- Closes the space between a robot's fixed base and its turning column, so that dirt and hands stay away from moving conduits.
- Datum: base axis and floor; 0° is straight ahead.
- Lower neighbour: a conical rim on the base, radius 424.7 mm at height 98 mm, leaning in by 0.2 mm per mm of height, up to height 122 mm. It has M6 threads square to the cone at height 108 mm, at 0°, ±70° and ±140°.
- Upper neighbour: the column's turning underside, at about height 325 mm over radius 382 mm.
- Rear: a fixed post, 221 mm to each side of the middle at height 98 mm and 200 mm at height 300 mm.
- Inside: conduits sweep out to radius 392 mm at height 201 mm.
- It must come off with the column in place.
- Only knocks load it. Yearly need: 400.

With the column overhead, this cover cannot lift off. It has to open and come away sideways, so it is one thin open cone, not a closed ring.

It continues the rim's slope from radius 425 mm at height 98 to 381 mm at height 316, which leaves about 9 mm under the column. At height 201 the inside radius is 404 mm, 12 mm clear of the conduits. It spans 296°, so its edges follow the narrowing post with about 4 mm to spare on each side.

I choose 1.5 mm mild steel. To pass the rim it must spring from a radius of 425 to roughly 508 mm, and 0.75 × 210,000 × (1/425 − 1/508) is about 60 MPa on average, so it returns to shape. Five 6.6 mm holes meet the rim's threads.

A cone unrolls into a flat ring sector. That is laser-cut with its holes, then rolled along its rays.

The model, in CadQuery:

```python
"""Jacket."""

import math
import cadquery as cq

JACKET_R, JACKET_Z, JACKET_HEIGHT, JACKET_TAPER, JACKET_SHEET, JACKET_ARC = 425, 98, 218, 0.2, 1.5, 296
JACKET_SCREW_Z, JACKET_SCREW_ANGLES = 108, (-140, -70, 0, 70, 140)
CLEARANCE = {3: 3.4, 4: 4.5, 5: 5.5, 6: 6.6, 8: 9, 10: 11, 12: 13.5, 16: 17.5, 24: 25}


def polar(r, angle):
    return r * math.cos(math.radians(angle)), r * math.sin(math.radians(angle))


def jacket_screw_face(angle):
    """On the jacket's inside at a screw, facing out."""
    normal = cq.Vector(*polar(1, angle), JACKET_TAPER)
    at = cq.Vector(*polar(JACKET_R - JACKET_TAPER * (JACKET_SCREW_Z - JACKET_Z), angle), JACKET_SCREW_Z)
    return cq.Plane(origin=at, xDir=cq.Vector(*polar(1, angle + 90), 0), normal=normal)


out = cq.Vector(1, JACKET_TAPER, 0).normalized() * JACKET_SHEET
low = cq.Vector(JACKET_R, JACKET_Z, 0)
high = cq.Vector(JACKET_R - JACKET_TAPER * JACKET_HEIGHT, JACKET_Z + JACKET_HEIGHT, 0)

jacket = (
    cq.Workplane("XZ")
    .polyline([low, low + out, high + out, high])
    .close()
    .revolve(JACKET_ARC, (0, 0, 0), (0, 1, 0))
    .rotate((0, 0, 0), (0, 0, 1), -JACKET_ARC / 2)
)
for a in JACKET_SCREW_ANGLES:
    jacket = jacket.cut(
        cq.Workplane(jacket_screw_face(a))
        .workplane(offset=-1)
        .circle(CLEARANCE[6] / 2)
        .extrude(JACKET_SHEET + 2)
    )

result = jacket
```
